Design the plate that joins the two cross rails of a lift carriage to its uprights. Datum: the carriage's lowest rail edge z = 0, centreline y = 0, x forward from the plate's front face.

Two horizontal rails, 1,450 long, are welded to the front face, their backs and stiffening bars covering z = 0 to 120 and 630 to 750. Behind, two uprights 30 thick, at y = ±217 to ±247, are welded to the rear face at x = -20.

A head rolls along them on two rollers a rail, 120 apart, the outer one reaching y = ±710. The head pulls the upper rail forward and pushes the lower one back with about 33 kN each. With a load held sideways it also pushes the rails in opposite directions along y with 16 kN each.

Chain sheaves pass outside y = ±396. A cable gland M25 x 1.5 goes at y = -66, z = 242. A tray needs M6 threads at y = -60, 105 and 270, z = 195. 300 a year.

The two rails must act as one frame, so a single flat plate spans both. It is laser-cut from S355, 20 thick to fill the space between uprights and rails.

I make it 600 wide. That stays 96 clear of the sheaves on each side and supports the rails beyond the uprights. The middle of the roller pair then hangs 350 past the plate, instead of 403 past the uprights, which cuts the rail's bending there from 13.3 to 11.6 kN m.

The plate is 740 high. It starts level with the lower rail's edge and ends 10 short of the upper one's, which leaves a ledge for the fillet weld.

Held sideways, the load shears the plate by only 16,000 / (600 x 20) = 1.3 MPa, so it stays solid and unribbed. The rails' pull and the welds govern.

The gland and tray threads go straight into the 20 mm thickness, with no bosses or nuts. Corners have a 5 mm radius.

CAD program (FreeCAD, mm):

```python
"""Apron. Here x = 0 is the rear face, so the brief's x = 0 lies at x = 20; the brief's z = 0 lies at z = 3430."""

import math

import FreeCAD as App
import Part
from FreeCAD import Vector

TRACK = (100, 90, 18)
TRACK_ZS = (3430, 4090)
APRON_T = 20
APRON_Y = 300
CABLE_GLAND = 25
LOOP_R = 105
LOOP_RISE = 17
INLET_Y = -66
LOOP_TRAY_Z = 3655
LOOP_ZS, LOOP_TRAY_SCREWS = (LOOP_TRAY_Z + LOOP_RISE, LOOP_TRAY_Z + LOOP_RISE + 2 * LOOP_R), [(y, LOOP_TRAY_Z - 30) for y in (-60, 105, 270)]


def span(u0, u1, v0, v1, r):
    """A rectangle between limits, with corners of radius r."""
    k = r * (1 - math.sqrt(0.5))

    def line(a, b):
        return Part.LineSegment(Vector(0, *a), Vector(0, *b)).toShape()

    def arc(a, b, c):
        return Part.Arc(Vector(0, *a), Vector(0, *b), Vector(0, *c)).toShape()

    return Part.Face(Part.Wire([
        line((u0 + r, v0), (u1 - r, v0)),
        arc((u1 - r, v0), (u1 - k, v0 + k), (u1, v0 + r)),
        line((u1, v0 + r), (u1, v1 - r)),
        arc((u1, v1 - r), (u1 - k, v1 - k), (u1 - r, v1)),
        line((u1 - r, v1), (u0 + r, v1)),
        arc((u0 + r, v1), (u0 + k, v1 - k), (u0, v1 - r)),
        line((u0, v1 - r), (u0, v0 + r)),
        arc((u0, v0 + r), (u0 + k, v0 + k), (u0 + r, v0)),
    ]))


def holes(d, centres):
    return [Part.makeCylinder(d / 2, APRON_T + 2, Vector(-1, y, z), Vector(1, 0, 0)) for y, z in centres]


CARRIAGE_TOP = TRACK_ZS[1] + TRACK[1]

apron = span(-APRON_Y, APRON_Y, TRACK_ZS[0], CARRIAGE_TOP - 10, r=5).extrude(Vector(APRON_T, 0, 0))
apron = apron.cut(holes(CABLE_GLAND, [(INLET_Y, LOOP_ZS[0])]) + holes(6, LOOP_TRAY_SCREWS))

result = apron
Part.show(result)
```
